- Draws about 13 L/s of cooling air through a vacuum pump's motor adaptor and throws it outward, towards the oil box.
- Turns at 1,440 rpm on the motor's coupling hub, in room air of 15 to 35 °C.
- Datum: the hub's face towards the motor. Distances run from there towards the pump.
- Hub: 55 mm across, edge chamfered 2 mm long at 30°, three M4 threads in the datum face on a 20 mm radius. An M6 set screw sits in its rim at 22 mm and must stay reachable.
- Motor shaft: 24 mm, passing through, with a key 8 mm wide whose top is 15 mm from the axis. The motor's front is 18.5 mm behind the datum.
- Air guide: a sheet at 3 to 4 mm with a 104 mm eye.
- Surrounding block: floor 78.5 mm from the axis, a web from 21 mm onwards.
- Yearly need: 2,400.

Air comes in through the eye and has to leave sideways, so this is a radial fan: a 150 mm disc closed at the back, with nine radial blades 10 mm high.

The hub can only be screwed from its motor face, but the blades must run beyond the air guide. A cup 18.5 mm deep over the hub bridges that distance. The blades then start 2 mm behind the guide, the disc ends 2.5 mm before the web, and the set screw stays free by 0.5 mm. The rim clears the block's floor by 3.5 mm.

I mould it in PA6-GF30. The tips run at 11.3 m/s, and 1,360 × 11.3² gives about 0.17 MPa in the rim, which is very little. Disc and cup are both 2.5 mm thick, with rounded corners that keep the wall even. The blades are 2 mm with 1° of draft and a 0.6 mm radius at the root.

The 32 mm centre hole passes the shaft and the corners of its key.

The model, in CadQuery:

```python
"""Fan. A disc with radial blades, and a cup that sits over the motor's hub.

Z = 0 is the disc's face towards the pump, and Z points to the motor. The datum, the hub's face towards the motor, lies at Z = FAN_CUP.
"""

import cadquery as cq

SHAFT_D = 24
HUB_D = 55
FAN_D = 150
FAN_WALL = 2.5
FAN_CUP = 18.5
FAN_BLADE_H = 10
FAN_BLADES = 9
FAN_SCREW_RING, FAN_SCREWS = 20, 3
FAN_R = FAN_WALL / 2
FAN_ROOT_R = 0.6

r = HUB_D / 2 + 0.15
top = FAN_CUP + FAN_WALL
cup_root = r + FAN_WALL + 0.4 * (1 - FAN_WALL / top)

# Disc and cup, with draft on their walls
part = (
    cq.Workplane("XZ")
    .polyline([
        (r + 0.3, 0),
        (FAN_D / 2, 0),
        (FAN_D / 2 - 0.1, FAN_WALL),
        (cup_root, FAN_WALL),
        (r + FAN_WALL, top),
        (0, top),
        (0, FAN_CUP),
        (r, FAN_CUP),
    ])
    .close()
    .revolve(360, (0, 0), (0, 1))
)
for z, radius in ((FAN_WALL, FAN_R), (FAN_CUP, FAN_R), (0, FAN_R + FAN_WALL), (top, FAN_R + FAN_WALL)):
    part = (
        part.edges("%CIRCLE")
        .filter(lambda e: abs(e.Center().z - z) < 0.01)
        .sort(lambda e: e.radius())[0]
        .fillet(radius)
    )

# Blades
blades = (
    cq.Workplane("XY", origin=(0, 0, FAN_WALL))
    .polarArray((r + FAN_D / 2) / 2, 0, 360, FAN_BLADES)
    .rect(FAN_D / 2 - r - 2, 2)
    .extrude(FAN_BLADE_H, taper=1)
)
part = part.union(blades)
part = (
    part.edges("%LINE")
    .filter(lambda e: abs(e.Center().z - FAN_WALL) < 0.01 and e.Length() > FAN_BLADE_H)
    .fillet(FAN_ROOT_R)
)

# Shaft and screw holes
holes = (
    cq.Workplane("XY", origin=(0, 0, FAN_CUP))
    .circle((SHAFT_D + 8) / 2)
    .polarArray(FAN_SCREW_RING, 0, 360, FAN_SCREWS)
    .circle(4.5 / 2)
    .extrude(FAN_WALL)
)
result = part.cut(holes)
```
